A robot's front camera tilts by hand, and this is the fixed half of its hinge, under the deck. All sizes in mm from the tilt axis, which runs sideways.
- Deck underside: 6 above. It has two 2.2 holes straight above the axis, 5.3 either side of the middle.
- Camera holder: a central knuckle 6.2 wide, 2.1 in radius, drilled 1.5. When level, the holder's flat top is 2.6 below the axis, 15 wide, from 2.1 ahead to 2.3 behind.
- The holder must stop when level, swing its foot forward by 30°, and stay where it is set.
- A vertical motor can, 32 across, stands with its centre 18.6 behind.
- The window is 16.4 wide. Keep within 2.4 ahead of the axis.
- A finger's push inward is taken by the shell; a nail pulls with 5 N.
- 300 a year, indoors.

Between window, motor and deck edge there is room for a block of 15.6 x 5.5 mm, 8.6 mm high. I print it solid in PETG with the deck face on the bed, and drill the 1.5 mm cross hole. A coiled spring pin pressed through it gives the friction that holds the setting.

The slot is 6.8 mm wide and ends 2.4 mm above the axis, so the knuckle has 0.3 mm of room on each side and above.

Behind the axis two heels reach down to 2.6 mm. The holder's top meets them when level. Ahead of the axis the underside is only 1.8 mm down, and its front edge is rounded by 1.6 mm; a sharp corner would be struck just before 30°.

The back is hollowed to a 33 mm circle round the motor can, for 0.5 mm of air. Two 1.6 mm pilot holes, 4.5 mm deep, take thread-forming screws and stop 0.75 mm above the pin.

The model, in CadQuery:

```python
"""Camera block."""

import cadquery as cq

PLATE_T = 2
CLEARANCE = 12.5  # under the base plate
STOREY = 45  # clear height between two plates
BASE_TOP = CLEARANCE + PLATE_T
DECK_Z = BASE_TOP + STOREY
PILOT = 1.6
PIVOT_Y = -59.6
PIVOT_Z = 53.5
BLOCK_W, BLOCK_FRONT, BLOCK_BACK, BLOCK_UNDER, BLOCK_SCREW_X = 15.6, -2.2, 3.3, -1.8, 5.3
FORK_W = 6.8
FORK_TOP = 2.4
HOLDER_TOP = -2.6
PIN_D = 1.5
LIDAR_Y, MOTOR_Y = 8, -49
CAN_HOLE = 33


def pair(x, y):
    return [(x, y), (-x, y)]


top, heel = DECK_Z - PIVOT_Z, 1.3

# the heel stops the holder upright
side = [
    (BLOCK_FRONT, BLOCK_UNDER),
    (heel, BLOCK_UNDER),
    (heel, HOLDER_TOP),
    (BLOCK_BACK, HOLDER_TOP),
    (BLOCK_BACK, top),
    (BLOCK_FRONT, top),
]
fork = (
    cq.Workplane("XY", origin=(0, 0, HOLDER_TOP))
    .box(FORK_W, 10, FORK_TOP - HOLDER_TOP, centered=(True, True, False))
)

block = (
    cq.Workplane("YZ")
    .polyline(side)
    .close()
    .extrude(BLOCK_W / 2, both=True)
    .faces("<Y")
    .edges("<Z")
    .fillet(1.6)
    .cut(fork)
)

deck = cq.Workplane("XY", origin=(0, 0, top))
block = (
    block.copyWorkplane(deck)
    .pushPoints([(0, LIDAR_Y + MOTOR_Y - PIVOT_Y)])  # room for the lidar motor
    .hole(CAN_HOLE)
    .copyWorkplane(deck)
    .pushPoints(pair(BLOCK_SCREW_X, 0))
    .hole(PILOT, 4.5)
    .copyWorkplane(cq.Workplane("YZ", origin=(BLOCK_W / 2, 0, 0)))
    .hole(PIN_D)
)

result = block
```
